This sheet builds up the 72 mm long core between a servo motor's shaft and its magnets, and 1.44 million are wanted each year. The shaft's seat is 36.06 mm across, with one straight key 10 mm wide that rises to 21 mm from the axis. Outside sit two rows of eight arc magnets, one row on each half of the core. Their inner faces lie on a diameter of 57.06 mm, each spans 41.6 degrees, and the second row must stand 7.5 degrees round from the first to cancel cogging. The magnets are bonded on and need locating while the glue sets. The core passes 21.48 N m at peak, carries the magnets' flux and turns at 3,000 rpm.

Two rows at different angles on one straight key would normally mean two sheets. Here the keyway lies 3.75 degrees off the middle of a pole. Turning a sheet over puts it 3.75 degrees off the other way, so the same sheet builds both halves and the 7.5 degrees come from one progressive die.

The sheet is 0.5 mm M400-50A, 57 mm across. Eight ribs, 1.2 mm wide and 1 mm high, stand in the gaps of about 1.7 mm between magnets and place them for bonding.

The bore is 36.12 mm, 0.06 mm over the seat, so that 144 sheets slide on and retaining compound fills the play. The keyway is 10.04 mm wide and reaches 21.3 mm from the axis, 0.3 mm clear of the key's top. That leaves at least 6.6 mm of iron outside it for the flux. Its corners are rounded by 0.3 mm.

CAD program (FreeCAD, mm):

```python
"""Rotor lamination."""

import FreeCAD as App
import Part
from FreeCAD import Vector

ROTOR_SEAT = 36
ROTOR_KEY = (10, 8, 70, 5)  # DIN 6885: wide, high, long, deep in the shaft
SHEET = 0.5
POLES = 8
SKEW = 7.5
CORE_D = 57
CORE_RIB = (1.2, 1)
ORIGIN = Vector(0, 0, 0)
Z = Vector(0, 0, 1)


def rounded_plate(length, width, radius, x):
    """Plate as thick as the sheet, centred on (x, 0), with its upright edges rounded."""
    plate = Part.makeBox(length, width, SHEET, Vector(x - length / 2, -width / 2, 0))
    upright = [e for e in plate.Edges if e.BoundBox.ZLength > SHEET / 2]
    return plate.makeFillet(radius, upright)


def rotor_sheet():
    """Ribs between the magnets; the keyway lies half the skew off a pole, so that the sheets turned over make the second row."""
    rib = rounded_plate(2 * CORE_RIB[1], CORE_RIB[0], 0.3, CORE_D / 2)
    ribs = [rib.rotated(ORIGIN, Z, i * 360 / POLES) for i in range(POLES)]
    sheet = Part.makeCylinder(CORE_D / 2, SHEET).multiFuse(ribs).removeSplitter()
    sheet = sheet.rotated(ORIGIN, Z, (SKEW + 360 / POLES) / 2)

    sheet = sheet.cut(Part.makeCylinder(ROTOR_SEAT / 2 + 0.06, SHEET))
    sheet = sheet.cut(rounded_plate(6.6, ROTOR_KEY[0] + 0.04, 0.3, ROTOR_SEAT / 2))
    return sheet.removeSplitter()


result = rotor_sheet()
Part.show(result)
```
